The aramid yarn of a fibre cable has to be clamped on a metal post, and the cable's jacket held in line behind it. Distances run back from the end face of the plug's body.
- Post: 2.6 mm diameter, ending at 6.0 mm. The yarn lies over it and packs about 0.06 mm thick.
- The first 1.1 mm is taken by the lip of a rubber boot. The boot's bore, which can stretch, is 3.5 mm at 1.1 mm and 3.27 mm at 12.1 mm.
- Jacket: 2.0 mm diameter, starting at 7.7 mm. The fibre inside slides 1.6 mm, so the jacket must not be squeezed.
- A heat-shrink tube with a 0.3 mm wall must be able to grip both this piece and the jacket.
- Pull on the yarn: 44 N, at -20 to 70 °C.
- Sideways pull on the cable: 5 N at 44.3 mm.
- Closed with a bench tool; 1,000,000 a year.

One piece does two jobs: its front is crushed and its back must stay round. Aluminium 6061-T4 is ductile enough to close without splitting. At a million a year it is cold-extruded from wire and pierced, which wastes little metal.

The barrel starts with a 3.1 mm bore, to slip over post and yarn, and a 0.3 mm wall. The tool closes 4.6 mm of it to a hexagon 3.25 mm across flats. That leaves 2.72 mm inside, so the yarn is packed on the post, and the crimp ends before the post does.

A cone leads to the neck, 2.7 mm outside and 2.1 mm inside. It clears the jacket by 0.05 mm a side, so the fibre stays free to slide. The neck's 4.6 mm length gives the heat-shrink tube its grip. Sideways, 184 N·mm / 1.23 mm³ = 150 MPa is near the alloy's yield: to be tested.

CAD program (FreeCAD, mm):

```python
"""Crimp sleeve. z runs back from its front end, which lies 1.1 mm behind the end face of the plug's body."""

import math

import FreeCAD as App
import Part
from FreeCAD import Vector

SLEEVE_L = 11
SLEEVE_D = 3.7
SLEEVE_BORE = 3.1
BARREL_L, NECK_Z, NECK_D, NECK_BORE, SHOULDER_T = 5.4, 6.4, 2.7, 2.1, 0.2
CRIMP_L, CRIMP_AF, CRIMP_BORE = 4.6, 3.25, 2.72  # the die's hexagon packs the yarn 0.06 thick


def turned(*outline):
    """A solid of revolution about z from (diameter, z) corners."""
    points = [Vector(d / 2, 0, z) for d, z in outline]
    profile = Part.Face(Part.makePolygon(points + points[:1]))
    return profile.revolve(Vector(0, 0, 0), Vector(0, 0, 1), 360)


def tube(outer, inner, length):
    return Part.makeCylinder(outer / 2, length).cut(Part.makeCylinder(inner / 2, length))


def hexagon(af, length):
    """A hexagonal prism along z, with two of its corners on the x axis."""
    r = af / 2 / math.cos(math.pi / 6)
    points = [Vector(r * math.cos(i * math.pi / 3), r * math.sin(i * math.pi / 3), 0) for i in range(6)]
    return Part.Face(Part.makePolygon(points + points[:1])).extrude(Vector(0, 0, length))


crimped = True

sleeve = turned((SLEEVE_BORE, 0), (SLEEVE_D, 0), (SLEEVE_D, BARREL_L), (NECK_D, NECK_Z), (NECK_D, SLEEVE_L),
                (NECK_BORE, SLEEVE_L), (NECK_BORE, NECK_Z - SHOULDER_T), (SLEEVE_BORE, BARREL_L - SHOULDER_T))
if crimped:  # the barrel closes on the yarn; the neck stays round, so that the buffer slides in the jacket
    die = Part.makeCylinder(SLEEVE_D, CRIMP_L).cut(hexagon(CRIMP_AF, CRIMP_L))
    sleeve = sleeve.fuse(tube(SLEEVE_D, CRIMP_BORE, CRIMP_L)).removeSplitter().cut(die).removeSplitter()

result = sleeve
Part.show(result)
```
